Upper body of a toy tank; closes the chassis, carries a hand-turned turret. Millimetres: x forward, y left, z above the floor.

- Chassis: screw tubes end at z 61.5, x −21.5/20, y ±37.3. Tail panel: y ±20.6, to z 72.8.
- Tyres: 53×20, y ±50.5, axles x/z −56.5/26.5, 59/27.5.
- Turret: axis x −9, foot z 92. Spigot 16 × 6.2, two side ribs 3 wide to radius 10.3, travel ±45°. Sprung noses press up at radius 15 from z 85.8, every 7.5°.
- Side trim, from below: bars y 41–50, z 62–71.3, x −51.5…−17.8, −8.8…8.4, 17.4…49.5, the last in to y 27.4 from x 43.5; crest y 42.2–47.3, to z 80.4; barrels y 28.4–33.8, 39.4–44.8, to x 62; pegs 3.06×4.5 from z 63.5, x −44/31, y ±36.
- Top trim: 4.4 studs at y 0, shoulders x/z −64/75.6, −37.5/75.6, 38/78.8, 54/72.4.
- 110 N down at x 29.5; 2 N m at the turret's stops.
- 100,000 yearly.

The turret bearing and the many trim seats belong in one piece, so the hull is a single ABS injection moulding with a 1.2 mm skin. The mould halves part along the wheel arches, and the core also forms the side trim's windows.

The 110 N acts ahead of the front screw seats, which carry 110 × 51 / 41.5 = 135 N between them if the hull rests nowhere else. Each screw boss is 5.4 across and stands directly on its chassis tube.

The turret turns in a collar 6 deep with a 16.25 bore. Two gaps in it let the spigot's ribs swing 45° each way, and their ends are the stops. At 2 N m each takes about 109 N.

A ring round the collar carries V grooves 0.6 deep at 7.5° steps, 13 for each nose. Trim pegs press into 3.0 bores. The top trim's studs pass 4.6 holes in sunk cups, so their shoulders sit below the deck.

The model, in CadQuery:

```python
"""Hull."""

import math
import cadquery as cq

ARC = "arc"  # marks the middle point of an arc in an outline
WALL, DRAFT, CORE_DRAFT, SHUT_DRAFT = 1.5, 1.2, 0.6, 3.2  # the last on edges where the mould's halves shut on each other
SKIN = 1.2  # the faceted and curved outer walls
LEAN, SHUT_LEAN = math.tan(math.radians(DRAFT)), math.tan(math.radians(SHUT_DRAFT))
PLAY, LEAD_IN = 0.2, 0.3
PILOT_D = 2.15
BOSS_D = 5.4
PEG_D = 3
PEG_L = 4.5
STUD_D = 4.4
HULL_LOW, BLOCK_BASE = 55, 30
HULL_CENTRE = {
    "rear deck": ([(-80.5, 77), (-20, 77)], 30, 0.5),
    "rear spine": ([(-80.3, 80.2), (-20, 80.2)], 14.3, 0.6),
    "middle deck": ([(-29, 77.5), (-26.5, 80.2), (0, 80.2)], 30.5, 0.6),
    "front deck": ([(-10.8, 81), (45.5, 81), (71, 66.2)], 26.5, 1.5),
    "front spine": ([(8, 83.8), (45.5, 83.8), (61, 72.6)], 14.6, 1),
    "apron": ([(60, 63), (74, 63), (75.6, 61)], 27, 0.5),
}
HULL_SIDE = {
    "horn": ([(-86.8, 80.2), (-72, 80.2)], 8.2, 14.6, 0.6, 0.6),
    "pod": ([(-82, 77.6), (-79, 81.3), (-62, 81.8), (-49, 80.3, ARC), (-38, 75.6)], 25.8, 46.8, 2.2, 2.4),
    "tail lamp": ([(-90.3, 68.9), (-82.8, 76.8), (-76, 76.8)], 27.7, 44.4, 0.8, 0.8),
    "low shoulder": ([(-43, 74.7), (-38, 75.2), (-27.5, 79.8), (35.4, 79.8), (46.8, 74.4)], 22.6, 44.8, 0.5, 1.6),
    "high shoulder": ([(-27.3, 80), (-22.4, 85), (13.6, 85), (17.8, 80)], 28.6, 45, 1, 1.4),
    "ledge": ([(-35, 63.2), (34, 63.2)], 20, 52.9, 0.5, 2.6),
    "rear fender": ([(-91.6, 55.4), (-82.6, 63.9), (-28.6, 63.9)], 22, 54.2, 1, 3.2),
    "front fender": ([(27.4, 63.9), (49, 63.9), (81.4, 62.9), (89, 56.2)], 22, 54.2, 1, 3),
    "skirt": ([(-25.7, 64.6), (24.6, 64.6)], 38, 54.9, 0.5, 2),
    "rear strap": ([(-17.2, 77), (-9.4, 77)], 39, 51.4, 0.5, 2.6),
    "front strap": ([(9, 77), (16.8, 77)], 39, 51.4, 0.5, 2.6),
    "fender pad": ([(66, 65.6), (78.8, 65.2)], 28.5, 45, 0.9, 0.9),
}
WHEEL_ARCH = [(-120, 42), (-87.8, 42), (-87.2, 50.6), (-83, HULL_LOW), (82, HULL_LOW), (85.2, 51.6), (85.7, 43.5), (120, 43.5), (120, 0), (-120, 0)]
TAIL_NOTCH_Y, TAIL_NOTCH_TOP = 20.6, 73
NOSE_RIBS, NOSE_RIB = (-18, -15, -12, 12, 15, 18), [(70.6, 62.5), (73.9, 62.5), (73.7, 65.5), (72.6, 67.4), (70.6, 68)]
FLAP_LENSES, FLAP_LENS = (31.5, 41.5), (44.6, 52.6, 7.6)  # from, to, width
FLAP_FLUTES, FLUTE_Y = [(-89.9, -88, 41, 49.5), (86, 87.7, 42.5, 50.5)], 53.7  # rear, front, foot, top
DECK_VENT, DECK_VENT_R, DECK_VENT_D, VENT_PAD = (20, 19.8), 2.8, 1.6, (5.2, 4.6, 81.5)  # the pad's half length, half width, top
DECK_SCOOP = [(-48, 23.5), (-31, 19.5), (-31, 27.5)]
YAW_X, PEDESTAL_TOP, PEDESTAL_R, CONE_R, CONE_TOP = -9, 92, 20, 27.5, 89.5
HULL_SCREWS, HULL_SEAT = [(x, y) for x in (-21.5, 20) for y in (-37.3, 37.3)], 61.5
HATCH_STUDS, HATCH_SEAT = [(-64, 0), (-37.5, 0)], 75.6
INSERT_STUDS = [(38, 0, 78.8), (54, 0, 72.4)]
RAIL_LOW, RAIL_TOP, RAIL_IN, RAIL_OUT = 62, 71.3, 41, 50
RAIL_BARS = [(-51.5, -17.8), (-8.8, 8.4), (17.4, 49.5)]
RAIL_CREST, RAIL_CREST_Y = [(-8.6, RAIL_LOW), (8.2, RAIL_LOW), (7.5, 75.5), (4.4, 80.4), (-4.8, 80.4), (-7.9, 75.5)], (42.2, 47.3)
RAIL_NOSE = (43.5, 27.4)  # from x, in to y
RAIL_GUNS, RAIL_GUN = [(28.4, 33.8), (39.4, 44.8)], [(46, RAIL_LOW), (62, RAIL_LOW), (61.8, 65.2), (59.6, 68), (46.2, 68.6)]
RAIL_PEGS = [(-44, 36), (31, 36)]
HATCH_LOW = 80.2
COLLAR = [(-11.3, 23.6), (-22.6, 23.6), (-24, 22), (-49, 6)]
TUB_TOP = 57
YAW_END = 45
YAW_CLICK = 7.5
SPIGOT_D = 16
SPIGOT_L = 6.2
CLICK_DEEP = 0.6
CLICK_RING = (14.2, 15.8)
STOP_RIB = (3, 10.3)


def inset(outline, by):
    """The outline with every edge moved inward."""
    p, n = [complex(*q[:2]) for q in outline], len(outline)
    way = lambda i, j: (p[j % n] - p[i % n]) / abs(p[j % n] - p[i % n])
    inward = 1j if sum((p[i - 1].conjugate() * p[i]).imag for i in range(n)) > 0 else -1j
    moved = []
    for i, q in enumerate(outline):
        before, after = way(i - 1, i), way(i, i + 1)
        if ARC in q:
            before = after = before * after / way(i - 1, i + 1)
        if ARC in outline[i - 1]:
            before *= way(i - 2, i) / way(i - 2, i - 1)
        if ARC in outline[(i + 1) % n]:
            after *= way(i, i + 2) / way(i + 1, i + 2)
        spot = p[i] + by * inward * (before + after) / (1 + (before.conjugate() * after).real)
        moved.append((spot.real, spot.imag, *q[2:]))
    return moved


def loop(outline, height=0, plane="XY"):
    """The outline as a closed wire of lines and arcs, at a height over the plane."""
    frame, n = cq.Plane.named(plane), len(outline)
    p = [frame.toWorldCoords((q[0], q[1], height)) for q in outline]
    edges = []
    for i in range(n):
        if ARC in outline[i]:
            continue
        if ARC in outline[(i + 1) % n]:
            edges.append(cq.Edge.makeThreePointArc(p[i], p[(i + 1) % n], p[(i + 2) % n]))
        else:
            edges.append(cq.Edge.makeLine(p[i], p[(i + 1) % n]))
    return cq.Wire.assembleEdges(edges)


def leaning(profile, y, z, lean):
    """A side profile (x, z) as a wire at y, tilted about its line at height z."""
    return loop(profile, -y, "XZ").rotate((0, y, z), (1, y, z), lean)


def ruled(wires):
    return cq.Workplane(obj=cq.Solid.makeLoft(wires, True))


def lofted(*levels, plane="XY"):
    """A ruled solid through (height, outline) levels."""
    return ruled([loop(outline, height, plane) for height, outline in levels])


def together(shapes):
    """The shapes on one workplane, to be joined or cut at once."""
    return cq.Workplane().newObject([shape.val() for shape in shapes])


def prism(outline, start, end, draft=DRAFT, bevel=0, plane="XY"):
    """The outline drawn from start to end, narrowing by the draft, with a bevel round its far edge."""
    lean, edge = math.tan(math.radians(draft)), end - math.copysign(bevel, end - start)
    levels = [(start, outline), (edge, inset(outline, lean * abs(edge - start)))]
    if bevel:
        levels.append((end, inset(levels[1][1], bevel)))
    return lofted(*levels, plane=plane)


def box(x0, x1, y0, y1):
    return [(x0, y0), (x1, y0), (x1, y1), (x0, y1)]


def both_sides(half):
    return [*half, *[(x, -y) for x, y in reversed(half)]]


def pad(x0, x1, y0, y1, start, end, draft=DRAFT, bevel=0):
    return prism(box(x0, x1, y0, y1), start, end, draft, bevel)


def across(profile, y0, y1):
    """A side profile (x, z) drawn straight across from y0 to y1."""
    return prism(profile, -y0, -y1, 0, plane="XZ")


def rib(profile, y0, y1, thinnest, draft=CORE_DRAFT):
    """A side profile drawn from y0 to y1 at the height where it is thinnest, and thicker by the draft away from there."""
    far = max((q[1] for q in profile), key=lambda z: abs(z - thinnest))
    turn = math.copysign(draft, thinnest - far)
    profile = [(x, thinnest + (z - thinnest) / math.cos(math.radians(turn)), *mark) for x, z, *mark in profile]
    return ruled([leaning(profile, y0, thinnest, -turn), leaning(profile, y1, thinnest, turn)])


def turned(profile, x=0, y=0):
    """A half section (radius, height) revolved about an upright axis."""
    return cq.Workplane("XZ").polyline(profile).close().revolve(360, (0, 0, 0), (0, 1, 0)).translate((x, y, 0))


def post(x, y, d, tip, root, draft=CORE_DRAFT):
    """A round post or pocket, d across at its tip and wider by the draft at its root."""
    return turned([(0, tip), (d / 2, tip), (d / 2 + abs(root - tip) * math.tan(math.radians(draft)), root), (0, root)], x, y)


def bore(x, y, d, mouth, floor):
    """A straight hole with a lead-in at its mouth."""
    return turned([(0, mouth), (d / 2 + LEAD_IN, mouth), (d / 2, mouth + math.copysign(LEAD_IN, floor - mouth)), (d / 2, floor), (0, floor)], x, y)


def pilot(x, y, mouth, floor, d=PILOT_D):
    """The drafted hole of a tapping screw, with a lead-in at its mouth."""
    r, neck = d / 2, mouth + math.copysign(LEAD_IN, floor - mouth)
    return turned([(0, mouth), (r + LEAD_IN, mouth), (r, neck), (r - abs(floor - neck) * math.tan(math.radians(CORE_DRAFT)), floor),
                   (0, floor)], x, y)


def polar(r, degrees):
    return r * math.cos(math.radians(degrees)), r * math.sin(math.radians(degrees))


def block(top, y0, y1, inner, outer, wall=0):
    """One faceted block of the body under its top line, with bevels along both sides; with a wall, the room inside it."""
    (x0, z0), (x1, z1), high = top[0], top[-1], max(q[1] for q in top)
    profile = inset([(x0 - (z0 - BLOCK_BASE) * LEAN, BLOCK_BASE), *top, (x1 + (z1 - BLOCK_BASE) * LEAN, BLOCK_BASE)], wall)
    wires = []
    for y, way, bevel in ((y0 + wall, -1, inner), (y1 - wall, 1, outer)):
        bevel = max(bevel - 0.6 * wall, 0.3)
        corner, drop = min(bevel, WALL), max(bevel - WALL, 0)
        edge = [(x, z - drop, *mark) for x, z, *mark in inset(profile, corner)]
        pair = [(y, edge), (y - way * (bevel + drop / 2), profile)][::-way]
        wires += [leaning(outline, at, high, way * DRAFT) for at, outline in pair]
    return ruled(wires)


def other_side(shape):
    return shape.mirror("XZ")


def hull_form(wall=0):
    """The hull's outside, or with a wall the room in it."""
    side = cq.Workplane()
    for top, *sizes in HULL_SIDE.values():
        side = side.union(block(top, *sizes, wall))
    form = cq.Workplane()
    for top, y, bevel in HULL_CENTRE.values():
        form = form.union(block(top, -y, y, bevel, bevel, wall))
    cone = turned([(0, 72), (CONE_R - 1.3 * wall + 0.2, 72), (CONE_R - 1.3 * wall, 80.6 - wall / 3),
                   (PEDESTAL_R + 0.6 - 1.3 * wall, CONE_TOP - wall / 3), (0, CONE_TOP - wall / 3)], YAW_X)
    return (
        form.union(together([side, other_side(side)]))
        .union(prism(inset(both_sides(COLLAR), wall - 0.6), 70, HATCH_LOW - wall))  # plinth under the collar
        .union(post(YAW_X, 0, 2 * (PEDESTAL_R - wall) - 0.4, PEDESTAL_TOP - wall, 70, DRAFT))
        .union(cone.intersect(pad(COLLAR[0][0] + 0.3 + wall, 40, -40, 40, 70, PEDESTAL_TOP)))
    )


def rail_form(wall=0):
    """The bars of the left rail; with a wall their hollows, with less than none their windows in the hull."""
    low, top = RAIL_LOW - (2 if wall else 0), RAIL_TOP - wall
    open_below = lambda profile: [(x, low if k < 2 else z) for k, (x, z) in enumerate(inset(profile, wall))]
    form = cq.Workplane()
    for x0, x1 in RAIL_BARS[:2]:
        form = form.union(prism(inset(box(x0, x1, RAIL_IN, RAIL_OUT), wall), low, top, SHUT_DRAFT, 0.5))
    (x0, x1), (nose_x, nose_y) = RAIL_BARS[2], RAIL_NOSE
    bar = [(x0, RAIL_OUT), (x0, RAIL_IN), (nose_x, RAIL_IN), (nose_x, nose_y), (x1, nose_y), (x1, RAIL_OUT)]
    form = form.union(prism(inset(bar, wall), low, top, SHUT_DRAFT, 0.5))
    form = form.union(rib(open_below(RAIL_CREST), RAIL_CREST_Y[0] + wall, RAIL_CREST_Y[1] - wall, RAIL_CREST[3][1], SHUT_DRAFT))
    for y0, y1 in RAIL_GUNS:
        form = form.union(rib(open_below(RAIL_GUN), y0 + wall, y1 - wall, RAIL_GUN[-1][1], SHUT_DRAFT))
    return form


def hull_underside():
    """All that lies under the hull's lower edge: the wheel arches, the notch in the tail and the flutes in the mud flaps."""
    half = TAIL_NOTCH_Y + PLAY + (TUB_TOP - BLOCK_BASE) * SHUT_LEAN
    flutes = [pad(x0, x1, *sorted((side * FLUTE_Y, side * 58)), foot, top, SHUT_DRAFT) for x0, x1, foot, top in FLAP_FLUTES for side in (1, -1)]
    return (
        across(WHEEL_ARCH, -90, 90)
        .union(pad(-120, -74.4, -half, half, BLOCK_BASE, TAIL_NOTCH_TOP, SHUT_DRAFT))
        .union(together(flutes))
    )


def trim_cups():
    """Sunk seats in the deck for the bosses of hatch and insert: x, y, height of the seat."""
    return [*[(x, y, HATCH_SEAT) for x, y in HATCH_STUDS], *INSERT_STUDS]


def roof_over(inside, x, y):
    """Height of the hull's inside over a point."""
    upright = cq.Edge.makeLine(cq.Vector(x, y, 0), cq.Vector(x, y, 120))
    return max(vertex.Z for vertex in upright.intersect(inside.val()).Vertices())


def rib_ways(start, end, wall=0):
    """The two gaps in the yaw bearing that the spigot's ribs sweep; their ends are the stops."""
    half, r = STOP_RIB[0] / 2 + wall, STOP_RIB[1] + 0.15 + wall
    reach = YAW_END + math.degrees(math.asin(half / r))
    gap = prism([polar(r, -reach), (r, 0, ARC), polar(r, reach), (-half / math.sin(math.radians(YAW_END)), 0)], start, end, CORE_DRAFT)
    return [gap.rotate((0, 0, 0), (0, 0, 1), turn).translate((YAW_X, 0, 0)) for turn in (90, 270)]


def make_hull():
    bosses = [(x, y, HULL_SEAT) for x, y in HULL_SCREWS]
    sockets = [(x, side * y, RAIL_LOW + WALL) for x, y in RAIL_PEGS for side in (1, -1)]
    collar_low, ring_low = PEDESTAL_TOP - SPIGOT_L + PLAY, PEDESTAL_TOP - SPIGOT_L + 1
    r0, r1 = CLICK_RING

    inside = hull_form(SKIN)
    room = (
        inside.cut(together([post(x, y, BOSS_D, seat, PEDESTAL_TOP) for x, y, seat in bosses + sockets]))
        .cut(together([pad(x0 - 3, x1 + 3, *sorted((side * (FLUTE_Y - 1.1), side * 58)), foot - 1, RAIL_TOP, -CORE_DRAFT)
                       for x0, x1, foot, _ in FLAP_FLUTES for side in (1, -1)]))  # thicker behind the flutes
        .cut(together([post(x, y, BOSS_D + 0.5 + 2 * WALL, seat - WALL, PEDESTAL_TOP) for x, y, seat in trim_cups()]))
        .cut(together([post(YAW_X, 0, SPIGOT_D + 2 * WALL + 0.5, collar_low, PEDESTAL_TOP),
                       *rib_ways(PEDESTAL_TOP, collar_low, WALL)]))  # yaw bearing
        .cut(turned([(r0, ring_low), (r1, ring_low), (r1 + 0.1, PEDESTAL_TOP), (r0 - 0.1, PEDESTAL_TOP)], YAW_X))
    )

    hull = hull_form().union(together([rib(NOSE_RIB, y - 0.7, y + 0.7, NOSE_RIB[-1][1]) for y in NOSE_RIBS]))
    scoop = prism(DECK_SCOOP, 76, 79.6).intersect(across([(-48, 70), (-30, 70), (-30, 79.6), (-48, 77.05)], 0, 40))
    low, high, width = FLAP_LENS
    face = lambda z: HULL_SIDE["rear fender"][0][0][0] - (HULL_SIDE["rear fender"][0][0][1] - z) * LEAN
    lenses = [lofted(*[(z, box(face(z) - proud, face(z) + 1, y - half, y + half))
                       for z, proud, half in ((low, 0.2, width / 2), (high, 0.2, width / 2 - 0.2))]) for y in FLAP_LENSES]
    (x, y), (half_x, half_y, top) = DECK_VENT, VENT_PAD
    vent = pad(x - half_x, x + half_x, y - half_y, y + half_y, top - 1, top, bevel=0.3)
    hull = hull.union(together([shape for left in (scoop, vent, *lenses) for shape in (left, other_side(left))]))

    rail = rail_form(-PLAY)
    hull = hull.cut(room).cut(hull_underside()).cut(together([rail, other_side(rail)]))
    hull = hull.cut(together([pilot(x, y, seat, roof_over(inside, x, y) - 0.5) for x, y, seat in bosses]))
    for x, y, seat in sockets:
        hull = hull.cut(together([bore(x, y, PEG_D, seat, seat + PEG_L + 0.5),
                                  post(x, y, PEG_D - 0.5, roof_over(inside, x, y) - 0.5, seat)]))
    for x, y, seat in trim_cups():
        hull = hull.cut(together([post(x, y, BOSS_D + 0.5, seat, PEDESTAL_TOP), post(x, y, STUD_D + PLAY, seat - WALL, seat)]))

    hull = (
        hull.cut(post(YAW_X, 0, SPIGOT_D + 0.25, collar_low, PEDESTAL_TOP))
        .cut(turned([(0, PEDESTAL_TOP - 0.8), (SPIGOT_D / 2, PEDESTAL_TOP - 0.8), (SPIGOT_D / 2 + 0.8, PEDESTAL_TOP), (0, PEDESTAL_TOP)], YAW_X))
        .cut(together(rib_ways(PEDESTAL_TOP, collar_low)))
    )
    groove = prism([(-CLICK_DEEP - 0.1, ring_low - 0.1), (CLICK_DEEP + 0.1, ring_low - 0.1), (0, ring_low + CLICK_DEEP)], r0 - 1, r1 + 1, 0,
                   plane="YZ")
    clicks = round(YAW_END / YAW_CLICK)
    hull = hull.cut(together([groove.rotate((0, 0, 0), (0, 0, 1), arm + k * YAW_CLICK).translate((YAW_X, 0, 0))
                              for arm in (90, 270) for k in range(-clicks, clicks + 1)]))
    for side in (1, -1):
        hull = hull.cut(
            cq.Workplane("XY", origin=(DECK_VENT[0], side * DECK_VENT[1], 79))
            .polarArray(DECK_VENT_R, 0, 360, 5)
            .circle(DECK_VENT_D / 2)
            .extrude(4)
        )
    return hull


result = make_hull()
```
